The front of an underwater drive pod ends in a flat lid and needs a streamlined cover, two to a boat and 48 a year. From the pod's end face, 128 mm across, the lid stands 4 mm forward at 122 mm diameter; a 20 mm boss in its middle reaches 44 mm forward. A bought anode, 44 mm across, is screwed to the boss's end and is the only thing that can hold the cover. The lid is sealed by itself, so water may stand behind the cover. The boat does about 5 knots in the sea, some 3.4 kPa at the tip.

This is a shape for the water and nothing else, so it can be a thin flooded shell. Sintered PA12 doesn't corrode, stands apart from the anode's metals and needs no tool for a double curve.

Outside, an arc of 48 mm radius runs from the anode's 44 mm to the pod's 128 mm over a length of 43.5 mm, so neither joint has a step in diameter. The wall is about 2.2 to 2.9 mm, ample for 3.4 kPa.

The shell is held without screws of its own. Its rear edge, from 122.5 to 128 mm, stands on the pod's end face; its front, 0.5 mm behind the boss's end, lies under the anode, which keeps it on. A 20.5 mm hole centres it on the boss and the rear bore on the lid, each with 0.25 mm of play all round. Neither joint is sealed, so water seeps in and out. The 0.5 mm is an allowance for sintering, which can leave the shell 0.3 mm long: if it were drawn flush, the anode would then clamp plastic and stand off the boss, with only its screw to carry the current that protects the metal. Even so long a shell leaves 0.2 mm free, and the anode seats on the boss. The shell can turn, and slide within its gap, but it can't come off.

The model, in CadQuery:

```python
"""Nose. A flooded fairing over the lid, held by the anode. z runs aft along the pod's axis: the pod's end face is z = -36, the boss's end is z = -80, and the shell's front lies just behind that."""

import cadquery as cq

POD_D = 128
POD_Z = (-36, 116)
LID_D = 122
LID_T = 4
LID_BOSS = 20
NOSE_Z, NOSE_R, NOSE_WALL, ANODE = -80, 48, 2.5, (44, 16)
NOSE_GAP = 0.5  # between shell and anode: a shell that is sintered long still lets the anode seat on the boss

front = NOSE_Z + NOSE_GAP
bore_r = (LID_BOSS + 0.5) / 2
lid_r = (LID_D + 0.5) / 2

nose = (
    cq.Workplane("XZ")
    .moveTo(ANODE[0] / 2, front)
    .radiusArc((POD_D / 2, POD_Z[0]), -NOSE_R)
    .lineTo(lid_r, POD_Z[0])
    .lineTo(lid_r, POD_Z[0] - LID_T)
    .radiusArc((ANODE[0] / 2, front + NOSE_WALL), NOSE_R)
    .lineTo(bore_r, front + NOSE_WALL)
    .lineTo(bore_r, front)
    .close()
    .revolve(360, (0, 0), (0, 1))
)

result = nose
```
